- Back half of a toy robot's hand, with four fingers to their first joint. A palm closes it.
- Datum: wrist axis at the forearm's end, on the seam between the halves.
- Forearm: 8.3 hole in a wall 1.8 thick that begins 0.1 up. An O-ring 8 x 1.5 lies on it, to be squeezed to 1.2. Two ribs, 7.2 to each side of the axis, end 1.5 short of the forearm's middle plane; they must stop the hand at 90° each way.
- Fingertips: one piece on a 2 x 28 pin, knurled over its middle 8. I want the pin 33 down, 4.2 toward the back. Their ears start 11.15 from the middle; an O-ring 2 x 1 inside each is squeezed to 0.8. Their end face lies 3.5 from the pin, and they swing from 20° to 80°.
- Palm: lip 0.85 x 1.0; socket for a 5.4 screw post, 5.6 down, 1 past the seam. A 2.6 x 8 tapping screw comes through it; its head bears 2.8 past the seam.
- Load: 20 N at the knuckles.
- 200,000 a year.

One ABS moulding forms half of the wrist's neck, the back and the finger roots. The same piece serves both hands, because it is symmetric from side to side.

The neck is 8 across. Its 13 mm flange begins 3.0 up. Nothing keeps the 0.1 between hand and forearm open, so the ring pushes the hand up until they touch, and has 3.0 - 1.8 = 1.2. A flange that began 3.1 up would leave it 1.3, and its squeeze would be 0.2 instead of 0.3. I ask the palm's designer to begin that half's flange 3.0 up too. A fin 3 wide on the flange reaches out to 8.3, so it meets the forearm's ribs at 90° each way.

The neck is the weak section. 20 N at 33 mm is 660 N mm; if the two halves slide on each other, they offer 24 mm³, so the stress is 27 MPa. ABS bears about 40.

The pin's hole is 1.97 over the knurled middle, where it grips, and at least 2.24 beyond. Slides from both sides form it, and with it a 4.3 seat at each end, whose floor is 10.35 out and gives the small ring 0.8. Two faces 3.47 from the pin stop the fingertips at 20° and 80°. Grooves at a pitch of 7.1 mark the four fingers.

The part in CadQuery (millimetres):

```python
"""Hand back."""

from math import cos, radians, sin, tan

import cadquery as cq

WALL = 1.8
DRAFT = 1.0
CORE_DRAFT = 0.6
PILOT_MOUTH = 2.15
POST_D = 5.4
LEAD_IN = 0.3
LIP_W, LIP_H, LIP_PLAY = 0.85, 1.0, 0.1  # the lip along a seam, which enters a rebate in the other half


def block(x, y, z, start=0.0):
    """A box from the level start to x that narrows toward +x: y is half its width, z its range."""
    low, high = z
    return (
        cq.Workplane("YZ", origin=(start, 0, (low + high) / 2))
        .rect(2 * y, high - low)
        .extrude(x - start, taper=DRAFT)
    )


def facets(y, z, crown, r, inset=0.0, past=0.0):
    """A faceted body with edges of radius r, from its parting toward +x, under a crown of (x, z) points. inset moves all faces in, and leaves a radius of half that wall at least."""
    grow = past * tan(radians(DRAFT)) - inset / cos(radians(DRAFT))
    top = max(point[0] for point in crown) + 1
    body = block(top, y + grow, (z[0] - grow, z[1] + grow), -past)
    for (x0, z0), (x1, z1) in zip(crown, crown[1:]):
        normal = cq.Vector(z0 - z1, 0, x1 - x0).normalized()
        plane = cq.Plane(cq.Vector(x0, 0, z0) - normal * inset, (0, 1, 0), normal)
        body = body.cut(cq.Workplane(plane).rect(100, 100).extrude(100))
    return body.edges("not <X").fillet(max(r - inset, inset / 2))


def prism(outline):
    """An outline (x, z) extruded across the whole hand."""
    return cq.Workplane("XZ", origin=(0, 20, 0)).polyline(outline).close().extrude(40)


def rounded(prism, corner, radius):
    """A prism with the edge at corner (x, z) rounded."""
    x, z = corner
    return prism.edges(cq.selectors.NearestToPointSelector((x, 0, z))).fillet(radius)


def post(point, top, reach=60.0, deep=20.5, d=POST_D):
    """A screw post from the level top to the wall, with its pilot hole cored deep."""
    lean = tan(radians(CORE_DRAFT))
    return (
        cq.Workplane("XY", origin=(0, *point))
        .polyline([
            (top + deep, 0),
            (top + deep, PILOT_MOUTH / 2 - (deep - 0.5) * lean),
            (top + 0.5, PILOT_MOUTH / 2),
            (top, PILOT_MOUTH / 2 + 0.25),
            (top, d / 2 - LEAD_IN),
            (top + LEAD_IN, d / 2),
            (reach, d / 2 + (reach - top) * lean),
            (reach, 0),
        ])
        .close()
        .revolve(360, (0, 0, 0), (1, 0, 0))
    )


KNUCKLE = (4.2, -33)  # the fingertips' pin (x, z), from the wrist
HAND = dict(y=15, z=(-21, 0), crown=[(12.5, 0), (14.5, -17), (11, -21)], r=2.2)
PALM_Y, PALM_Z = 30, 13.5  # the palm's outline on the parting
SHAFT_D = 2
RING_BORE = 8
RING_GAP = 1.2
FINGER_CORD = 1
FINGER_GAP = 0.8
FINGER_RANGE = (20, 80)
HAND_SCREW = (0, -5.6, 1)
WRIST_FLANGE, WRIST_FIN = (WALL + RING_GAP, 2.2, 13), 1.5  # from (the ring holds the hand against the forearm), thickness, diameter; half the width of its fin
FINGERS = 4
FINGER_PITCH = 7.1
FINGER_R = 3.3
FINGER_EAR = 11
FINGER_PIN_GRIP = 4
FINGER_ROOTS = dict(
    y=14.4,
    z=(KNUCKLE[1] + FINGER_R + 0.3, -17),
    crown=[(12, -17), (KNUCKLE[0] + FINGER_R + 0.1, KNUCKLE[1] + FINGER_R + 0.3)],
    r=0.8,
)


def polar(radius, angle):
    return radius * cos(radians(angle)), radius * sin(radians(angle))


def finger_grooves(low, high, face):
    """The grooves between the four fingers, in the face toward +x."""
    deep, run = 0.9, 6
    grow = 2 * (deep + run) * tan(radians(8))
    return (
        cq.Workplane("ZY", origin=(face + run, 0, (low + high) / 2))
        .rarray(1, FINGER_PITCH, 1, FINGERS - 1)
        .rect(high - low + grow, 1.1 + grow)
        .extrude(deep + run, taper=8)
    )


def finger_stop(angle, along):
    """A point on the face that stops the fingertips at this angle, outward from the foot of the pin's perpendicular."""
    (across_x, across_z), (x, z) = polar(FINGER_R + 0.17, 270 - angle), polar(along, -angle)
    return KNUCKLE[0] + across_x + x, KNUCKLE[1] + across_z + z


def hand_body():
    start, thick, d = WRIST_FLANGE
    (x, z), heel = KNUCKLE, finger_stop(FINGER_RANGE[0], 2.2)
    neck = (
        cq.Workplane("XY", origin=(0, 0, -1))
        .moveTo(0, -RING_BORE / 2)
        .threePointArc((RING_BORE / 2, 0), (0, RING_BORE / 2))
        .close()
        .extrude(start + 2)
    )
    disc = cq.Workplane("XY", origin=(0, 0, start - 1)).circle(d / 2).extrude(thick + 2)
    flange = block(20, 20, (start, start + thick)).intersect(disc)
    fin = block(8.3, WRIST_FIN, (start, start + thick))  # the fin that limits the wrist
    tip = (x + FINGER_R - 0.1, z - 2.2)
    ears = rounded(prism([(-1, z + 5), (x + FINGER_R - 0.1, z + 5), tip, heel, (-1, heel[1] - 0.5)]), tip, 2)
    ears = ears.intersect(block(20, FINGER_EAR, (-50, 0)))
    return (
        facets(**HAND)
        .union(neck)
        .union(flange)
        .union(fin)
        .union(facets(**FINGER_ROOTS))
        .union(ears)
    )


def finger_pin_hole():
    """The hole into which the fingers' pin is pressed, with the seat of an O-ring at each mouth."""
    floor, seat = FINGER_EAR + 0.15 - FINGER_GAP, SHAFT_D / 2 + FINGER_CORD + 0.15
    half = [
        (SHAFT_D / 2 - 0.015, FINGER_PIN_GRIP),
        (SHAFT_D / 2 + 0.12, FINGER_PIN_GRIP + 0.2),
        (SHAFT_D / 2 + 0.2, floor),
        (seat, floor),
        (seat, 40),
        (0, 40),
    ]
    return (
        cq.Workplane("XY", origin=(KNUCKLE[0], 0, KNUCKLE[1]))
        .polyline([(r, -h) for r, h in reversed(half)] + half)
        .close()
        .revolve(360, (0, 0, 0), (0, 1, 0))
    )


def hand_grooves():
    x, z = KNUCKLE
    floor = prism([(0, -17), (10.9, -17), (x + 2.4, z + FINGER_R), (x + 2.4, z - 6), (0, z - 6)])
    return finger_grooves(z - 5, -21.4, x + 3).cut(floor)


def finger_hollow():
    """The inside of the bent fingers, and the faces that stop their tips."""
    x, z = KNUCKLE
    opened, closed = FINGER_RANGE
    corner = finger_stop(opened, -(FINGER_R + 0.17) * tan(radians(closed - opened) / 2))
    claw = [
        (-2, -13.5),
        (3.5, -14.5),
        (3.5, -21.3),
        (6.8, -21.5),
        (x - 0.3, z + 4),
        finger_stop(closed, -2),
        corner,
        finger_stop(opened, 4),
        (x, z - 8),
        (-2, z - 8),
    ]
    return rounded(prism(claw), corner, 4.5)


def seam(by):
    """The inner outline of the palm's rim, moved out by this much, as deep as the rebate."""
    return (
        cq.Workplane("YZ", origin=(0, 0, -PALM_Z / 2))
        .rect(PALM_Y - 2 * WALL + 2 * by, PALM_Z - 2 * WALL + 2 * by)
        .extrude(LIP_H + LIP_PLAY)
        .edges("|X")
        .fillet(WALL / 2 + by)
    )


def make_hand_back():
    """The back of the hand with the four fingers to their first joint."""
    room = facets(**HAND, inset=WALL, past=2)
    rebate = seam(LIP_W + LIP_PLAY).cut(seam(-LIP_PLAY / 2))
    return (
        hand_body()
        .cut(room)
        .union(post(HAND_SCREW[:2], -HAND_SCREW[2]).intersect(room))
        .cut(finger_hollow())
        .cut(hand_grooves())
        .cut(finger_pin_hole())
        .cut(rebate)
    )


result = make_hand_back()
```
